- Eight upright steel rods pull a transformer's upper and lower core clamps together. They are earthed and stand close to the 10 kV coils. This part insulates one rod.
- Datum: the rod's axis and the lower clamp's upper flange.
- Rod: M16, threaded all along.
- The upper clamp's flange begins 666 mm above the lower one.
- Nearest coil surface: 36 mm from the rod's axis. The board ring at the coil's end comes within 23 mm of it.
- The coils must withstand a 75 kV impulse.
- It carries no load, but must stay in place for the transformer's life.
- It is dried with the coils, then stands in mineral oil at up to 105 °C.
- 3,200 a year.

A bare threaded rod is a poor neighbour for a 10 kV coil, because the electric field crowds at the thread's crests. A paper tube covers them with solid insulation and leaves the rest of the gap to oil.

The tube is 660 mm long, 6 mm less than the distance between the flanges. No thread is left bare beside the coil, and the flanges hold the tube in place without glue or clips.

Those 6 mm are play. The rods press the coils through the clamps, and the dried coils settle how near the flanges come. A tube of the full 666 mm is squeezed as soon as they come any nearer: it takes pull that the coils should get, and may buckle or split. The coil ends 70 mm short of each flange, so the 6 mm of thread left bare stays at least 64 mm beyond the coil's end.

The bore is 16.5 mm, so it slides over the M16 thread with 0.25 mm all round. The outside is 24 mm, which gives a wall of 3.75 mm. It leaves 36 - 12 = 24 mm of oil to the coil and 11 mm to the board ring.

It is wound from paper, which dries together with the coils and then soaks up oil. Winding also gives a long, thin tube without a mould.

The model, in OpenSCAD:

```openscad
// Tie rod sleeve.

$fn = 96;

BASE_H = 100;
PAN_T = 6;
FLOOR_Z = BASE_H + PAN_T;
SQUEEZED = 0.8;  // share of its thickness that a fitted seal keeps
WINDOW_H = 570;
PACKETS = [[205, 74], [190, 106], [170, 136], [150, 158], [120, 182], [100, 193], [85, 200]];  // strip width, stack over that packet
CORE_W = PACKETS[0][0];
FOOT_T = 15;
LINER_T = 3;
FLOOR_PAD_T = 10;
FOOT_Z = FLOOR_Z + FLOOR_PAD_T * SQUEEZED;
CORE_Z = FOOT_Z + FOOT_T + LINER_T + CORE_W + WINDOW_H / 2;  // middle of the windows
CLAMP_H = 160;
LOWER_Z = FOOT_Z + FOOT_T;
UPPER_Z = 2 * CORE_Z - LOWER_Z - CLAMP_H;
SLEEVE_D = 24;
SLEEVE_PLAY = 6;  // lets the clamps close on the dried coils without squeezing the sleeve
outside = SLEEVE_D;
bore = 16.5;
height = UPPER_Z - LOWER_Z - CLAMP_H - SLEEVE_PLAY;

linear_extrude(height = height)
    difference() {
        circle(d = outside);
        circle(d = bore);
    }
```
